- Drives the belt that turns both lifting screws of a small CNC mill, at the same speed as the motor.
- Belt: GT2, 2 mm pitch, 6 wide, wrapping 114 degrees here. The screws' pulleys have 64 teeth.
- Datum: top face of a steel collar, 22 across, on the motor's shaft. The belt's middle runs 5.7 mm above it.
- Shaft: 6.35 across, standing 9.5 mm above the collar, with a flat 2.6 mm from its axis over that length.
- The belt is endless, and goes on from above with the motor moved toward the screws.
- Torque: 0.47 N m at most, both ways.
- It must come off the shaft for service.
- Single piece; no tooling budget.

Equal speed means 64 teeth again, a size that a filament printer makes without tooling. The belt pulls at most 0.47 / 0.0204 = 23 N, shared by about 20 teeth, which PETG carries easily.

The toothed band is 7 mm high for the 6 mm belt, and centred at 5.7 mm. A 47 mm flange above and a 44 mm one below keep the belt on. The pulley prints with the top flange on the bed. The lower flange then grows outward at about 45 degrees and needs no support.

A D bore with 0.1 mm of play drives on the shaft's flat, so the torque does not depend on the set screw. An M3 thread in plastic would strip, so the screw runs in a steel nut. The nut slides into a slot from below, and the collar closes that slot. The pulley is 10.5 mm high, 1 mm more than the shaft.

The part in CadQuery (millimetres):

```python
"""Motor pulley."""

import math
import cadquery as cq

MOTOR_SHAFT_D = 6.35
MOTOR_FLAT = 2.6
PULLEY_TEETH = 64
BELT_PITCH = 2
PULLEY_D = PULLEY_TEETH * BELT_PITCH / math.pi - 0.5
PULLEY_H, PULLEY_TOP_D, PULLEY_TOP_T, PULLEY_LOW_D, PULLEY_LOW_T = 10.5, 47, 1.3, 44, 2.2
PULLEY_SCREW_Z = 5.7
PULLEY_NUT_R = 7
PULLEY_PLAY = 0.1

shaft_r = MOTOR_SHAFT_D / 2 + PULLEY_PLAY
flat = MOTOR_FLAT + PULLEY_PLAY
flat_y = math.sqrt(shaft_r**2 - flat**2)

teeth_top = PULLEY_H - PULLEY_TOP_T

body = (
    cq.Workplane("XZ")
    .polyline([
        (0, 0),
        (PULLEY_LOW_D / 2, 0),
        (PULLEY_LOW_D / 2, 0.4),
        (PULLEY_D / 2, PULLEY_LOW_T),
        (PULLEY_D / 2, teeth_top),
        (PULLEY_TOP_D / 2, teeth_top),
        (PULLEY_TOP_D / 2, PULLEY_H),
        (0, PULLEY_H),
    ])
    .close()
    .revolve(360, (0, 0, 0), (0, 1, 0))
)

shaft = (
    cq.Workplane("XY")
    .moveTo(flat, -flat_y)
    .lineTo(flat, flat_y)
    .threePointArc((-shaft_r, 0), (flat, -flat_y))
    .close()
    .extrude(PULLEY_H)
)

teeth = (
    cq.Workplane("XY")
    .workplane(offset=PULLEY_LOW_T)
    .polarArray(PULLEY_D / 2 - 0.15, 180 / PULLEY_TEETH, 360, PULLEY_TEETH)
    .circle(0.6)
    .extrude(teeth_top - PULLEY_LOW_T)
)

nut = (
    cq.Workplane("XY")
    .center(PULLEY_NUT_R + 1.1, 0)
    .rect(2.6, 5.7)
    .extrude(PULLEY_SCREW_Z + 3.3)
)

screw = (
    cq.Workplane("YZ")
    .center(0, PULLEY_SCREW_Z)
    .circle(3.3 / 2)
    .extrude(PULLEY_LOW_D / 2)
)

result = body.cut(shaft).cut(teeth).cut(nut).cut(screw)
```
